On a dusty warehouse floor, a tug's drive wheel runs on two 25 x 47 x 12 ball bearings, 13 mm apart, and this piece must hold them and a 47 x 7 mm shaft seal on a 15 mm suspension plate. Measured outward from the plate's outer face, the inner bearing starts at -4 mm and the seal at 36.5 mm, the axle's rotating flange begins at 46 mm, and the wheel's rim, 140 mm inside, surrounds everything beyond 25 mm. The plate has a 56 mm bore, whose inmost 3 mm belong to the reducer, and four 6.6 mm holes on an 84 mm circle; the wheel's load of up to 1,350 N acts 50 mm out, and 200 pieces are needed a year.

The wheel's load lies outside both bearings, so the outer one takes 1,350 x 48/25 = 2,590 N and the inner one pulls the other way. Both seats must be in line. I turn the piece from C45 bar, with one 47 mm bore for both bearings and the seal.

A shoulder with a 42 mm opening stops the inner bearing. A groove at 33 mm takes a circlip outside the outer one. The body is 62 mm across, which leaves 6.25 mm of wall at the groove and ample room inside the rim.

A pilot 7 mm long centres the housing in the plate and stays clear of the reducer's part of the bore. The 98 mm flange, 8 mm thick, carries the four screw holes and spreads the tilting load over the plate. The body ends at 44 mm, 2 mm short of the turning flange.

The part in build123d (millimetres):

```python
"""Bearing housing. z runs outward along the axle from the middle of the tug; the plate's outer face lies at z = 175."""

import math
from build123d import *

UP = (0, 0, 1)
CLEAR = {3: 3.4, 4: 4.5, 5: 5.5, 6: 6.6, 8: 9, 10: 11}
ARM_T, ROCKER_X = 15, 167.5
ROCKER_OUT = ROCKER_X + ARM_T / 2
HUB_PCD, HUB_FLANGE_D, HUB_FLANGE_T, HUB_D, PILOT_D = 84, 98, 8, 62, 56
BEARING_D = 47
BEARING_W = 12
BEARING_GAP = 13
BEARING_X = 171  # inner face of the inner bearing
BEARINGS_END = BEARING_X + 2 * BEARING_W + BEARING_GAP
HUB_START = 168
HUB_END = 219


def outline(corners):
    """A face through corners (u, v) or (u, v, radius)."""
    face = Face(Wire.make_polygon([c[:2] for c in corners]))
    for u, v, *radius in corners:
        if radius:
            face = face.fillet_2d(radius[0], [face.vertices().sort_by_distance((u, v, 0))[0]])
    return face if face.normal_at().Z > 0 else -face


def disc(d, start, end, at=((0, 0),), mode=Mode.ADD):
    with Locations(*[(x, y, (start + end) / 2) for x, y in at]):
        Cylinder(d / 2, abs(end - start), mode=mode)


def chamfered(profile):
    """Corners (r, z) or (r, z, chamfer) as plain points."""
    points = []
    for k, (r, z, *size) in enumerate(profile):
        for other in (profile[k - 1], profile[(k + 1) % len(profile)]) if size else ():
            step = size[0] / math.dist((r, z), other[:2])
            points.append((r + (other[0] - r) * step, z + (other[1] - z) * step))
        points += [] if size else [(r, z)]
    return points


def turned(profile, mode=Mode.ADD):
    revolve(Plane.XZ * outline(chamfered(profile)), Axis.Z, mode=mode)


def seats(points, way=UP, across=None):
    """Places whose z points out of the work."""
    return [Location(Plane(p, x_dir=across, z_dir=way)) for p in points]


def ring(d, count, z=0, start=0):
    turns = [math.radians(start + k * 360 / count) for k in range(count)]
    return [(d / 2 * math.cos(a), d / 2 * math.sin(a), z) for a in turns]


def on(places, inner):
    return [a * b for a in places for b in inner]


def lifted(places, by):
    return on(places, [Pos(0, 0, by)])


def drill(places, d, depth=16):
    with Locations(*places):
        Hole(d / 2, depth)


HUB_HOLES = seats(ring(HUB_PCD, 4, start=45))
HUB_OUTSIDE = [(PILOT_D / 2 - 0.02, HUB_START, 0.8), (PILOT_D / 2 - 0.02, ROCKER_OUT), (HUB_FLANGE_D / 2, ROCKER_OUT, 0.5), (HUB_FLANGE_D / 2, ROCKER_OUT + HUB_FLANGE_T, 0.5),
               (HUB_D / 2, ROCKER_OUT + HUB_FLANGE_T), (HUB_D / 2, HUB_END, 1)]
HUB_INSIDE = [(BEARING_D / 2, HUB_END, 0.8), (BEARING_D / 2, BEARING_X), (21, BEARING_X), (21, HUB_START)]
HUB_GROOVE = (49.5, BEARINGS_END, BEARINGS_END + 2)  # DIN 472

with BuildPart() as housing:
    turned(HUB_OUTSIDE + HUB_INSIDE)
    disc(*HUB_GROOVE, mode=Mode.SUBTRACT)
    drill(lifted(HUB_HOLES, ROCKER_OUT), CLEAR[6])

result = housing.part
```
